Under each front shoulder of our folding drone a steel hinge flange shows, with two screw tips in it. Cover it with something smooth that matches the PC-ABS body.

All sizes are from the flange's underside and its middle. The flange has round ends, is 19.0 mm long and 5.8 wide, and stands 2.3 mm proud of the body. An M2 thread runs up its middle. The hinge screws are 6.6 mm to either side of that; they end about flush and may stand 0.3 mm proud. The cover must not turn when it is knocked, and comes off for hinge service. It carries nothing. Two per aircraft, 600,000 a year.

To match the body and cost little, the cover is moulded in the same PC-ABS, parted at its rim so that no slide is needed.

It is a shallow cup, 21.2 x 7.9 mm. Its pocket follows the flange with 0.05 mm all round at its floor, so the flange's long shape stops it from turning and one screw is enough. The walls are about 1 mm thick and end 0.1 mm short of the body, so the cover seats on the flange and not on its rim.

The plate under the flange is 1.6 mm thick. That takes a countersink 4.6 mm wide for an M2 screw and leaves 0.4 mm of straight hole below it. Two hollows, 0.55 mm deep and 2.6 wide, give the hinge screws' tips room; without them a long screw would lift the cover.

The outer edge is rounded by 0.7 mm, and the outer sides have 0.6 degrees of draft. The pocket's sides have 0.5 degrees, opening toward the rim, because the plastic shrinks onto the mould's core there and straight sides would scrape along it all the way off. That widens the gap round the flange by only 0.02 mm at the rim.

The part in FreeCAD (millimetres):

```python
"""Hinge cover."""

import math
import FreeCAD as App
import Part
from FreeCAD import Vector

FLANGE_T = 2.3
FLANGE_W = 5.8
FLANGE_SCREW = 6.6
HINGE_COVER_SIZE, HINGE_COVER_T = (7.9, 21.2), 1.6
SIDES = (1, -1)
DOWN = Vector(0, 0, -1)


def tan(degrees):
    return math.tan(math.radians(degrees))


def outline(centres, r, z):
    """A closed wire of equal arcs about the centres, anticlockwise from +x, joined by lines."""
    sweep = 360 / len(centres)
    arcs = []
    for k, (u, v) in enumerate(centres):
        angles = [math.radians(sweep * (k + part)) for part in (0, 0.5, 1)]
        arcs.append([Vector(u + r * math.cos(a), v + r * math.sin(a), z) for a in angles])
    edges = []
    for arc, following in zip(arcs, arcs[1:] + arcs[:1]):
        edges.append(Part.Arc(*arc).toShape())
        edges.append(Part.LineSegment(arc[2], following[0]).toShape())
    return Part.Wire(edges)


def post(u, v, z0, z1, d, draft=0):
    """A round pin of diameter d at z1, thickening toward its root at z0."""
    h = abs(z1 - z0)
    way = DOWN if z1 < z0 else Vector(0, 0, 1)
    root = Vector(u, v, z0)
    if draft:
        return Part.makeCone(d / 2 + h * tan(draft), d / 2, h, root, way)
    return Part.makeCylinder(d / 2, h, root, way)


def make_hinge_cover():
    """The rounded plate under a shoulder; it sits on the front hinge's flange, about whose underside it is drawn."""
    w, h = HINGE_COVER_SIZE
    r = 3.2
    u, v = w / 2 - r, h / 2 - r
    corners = [(u, v), (-u, v), (-u, -v), (u, -v)]
    top = FLANGE_T - 0.1
    narrowing = (top + HINGE_COVER_T) * tan(0.6)
    cover = Part.makeLoft([outline(corners, r - narrowing, -HINGE_COVER_T), outline(corners, r, top)], True, True)
    cover = cover.makeFillet(0.7, [e for e in cover.Edges if e.CenterOfMass.z < -HINGE_COVER_T + 0.001])

    # the pocket opens toward the rim, so that it comes off the mould's core
    ends = [(0, s * FLANGE_SCREW) for s in SIDES]
    pocket = Part.makeLoft([outline(ends, (FLANGE_W + 0.1) / 2 + z * tan(0.5), z) for z in (0, FLANGE_T)], True, True)
    cover = cover.cut(pocket)

    for s in SIDES:  # room for the hinge screws' tips
        cover = cover.cut(post(0, s * FLANGE_SCREW, 0, -0.55, 2.6, 3))

    # countersunk screw hole
    base = Vector(0, 0, -HINGE_COVER_T)
    cover = cover.cut(Part.makeCylinder(1.1, HINGE_COVER_T + FLANGE_T, base))
    cover = cover.cut(Part.makeCone(2.3, 1.1, 2.3 - 1.1, base))
    return cover.removeSplitter()


result = make_hinge_cover()
Part.show(result)
```
